In a hand-held brake unit for an MRI device, a turned knob must push a plunger and keep it there. Your part is the screw between them. Measure along its axis from the plunger's end face with the brake on (0), toward the knob.

- Plunger: flat end, Ø9. It pushes back with up to 160 N and must be able to retreat 6 mm toward the knob.
- Case, of sintered nylon: M6 × 1 thread from 8.4 to 20.4, where its outer face lies.
- Knob: starts at 22.9, with a blind bore of Ø4.5, 9 deep, and a face of Ø8.6.

The brake must stay on when the hand lets go. However hard the user turns, the plunger must not go past 0. The screw can be taken right out for service. Metal is not allowed. 40 a year.

An M6 thread that carries 160 N and is turned by hand should be smooth, so I turn it from acetal bar. Acetal runs well on nylon and is safe near the scanner.

At a pitch of 1 mm the thread climbs at 3.4°. With a friction of 0.2 it would need over 11° to run back, so the brake stays on. Six turns give the 6 mm of release.

A collar, Ø8.6, from 20.4 to 22.9, seats on the case exactly when the tip reaches 0. More force on the knob only presses the collar, not the plunger. The last 1.5 mm of thread before it is relieved to Ø4.6, so the collar can seat fully. That leaves 10.5 mm of thread in the case.

The tip tapers to Ø4.6, which starts the thread and keeps rubbing close to the axis. On the other side a knurled spigot, Ø4.58 × 8, is pressed into the knob with 0.08 mm of interference.

The model, in FreeCAD:

```python
"""Brake spindle. Its knurled spigot is pressed into the knob. The thread locks itself, and the collar seats on the case, so that no hand can overload the brake.

z runs toward the knob. The plunger's end face, with the brake on, lies at z = 8.1.
"""

import FreeCAD as App
import Part
from FreeCAD import Vector

PITCH = {2: 0.4, 3: 0.5, 4: 0.7, 6: 1}  # ISO coarse threads
NUT_BOSS_END = 28.5
COLLAR = (5.9, 8.1)  # the plunger's collar; the second value is its end face
SPINDLE_D = 6
KNOB_X = 31
KNOB_HUB_D = 8.6
KNOB_SEAT_D, KNOB_PRESS = 4.5, 0.08


def turned(points):
    """A profile of (radius, z) revolved about the z axis."""
    corners = [Vector(r, 0, z) for r, z in points]
    profile = Part.Face(Part.makePolygon(corners + corners[:1]))
    return profile.revolve(Vector(0, 0, 0), Vector(0, 0, 1), 360)


SPINDLE_PITCH = PITCH[SPINDLE_D]
SPINDLE_END = KNOB_X + 8
SPINDLE_RELIEF = NUT_BOSS_END - 1.5 * SPINDLE_PITCH
SPINDLE_SHANK = [(2.3, COLLAR[1]), (SPINDLE_D / 2, COLLAR[1] + 0.7), (SPINDLE_D / 2, SPINDLE_RELIEF), (2.3, SPINDLE_RELIEF), (2.3, NUT_BOSS_END), (KNOB_HUB_D / 2, NUT_BOSS_END)]
SPINDLE_SPIGOT = [(KNOB_HUB_D / 2, KNOB_X), ((KNOB_SEAT_D + KNOB_PRESS) / 2, KNOB_X), ((KNOB_SEAT_D + KNOB_PRESS) / 2, SPINDLE_END - 0.4), (KNOB_SEAT_D / 2 - 0.4, SPINDLE_END)]

spindle = turned([(0, COLLAR[1]), *SPINDLE_SHANK, *SPINDLE_SPIGOT, (0, SPINDLE_END)])

result = spindle
Part.show(result)
```
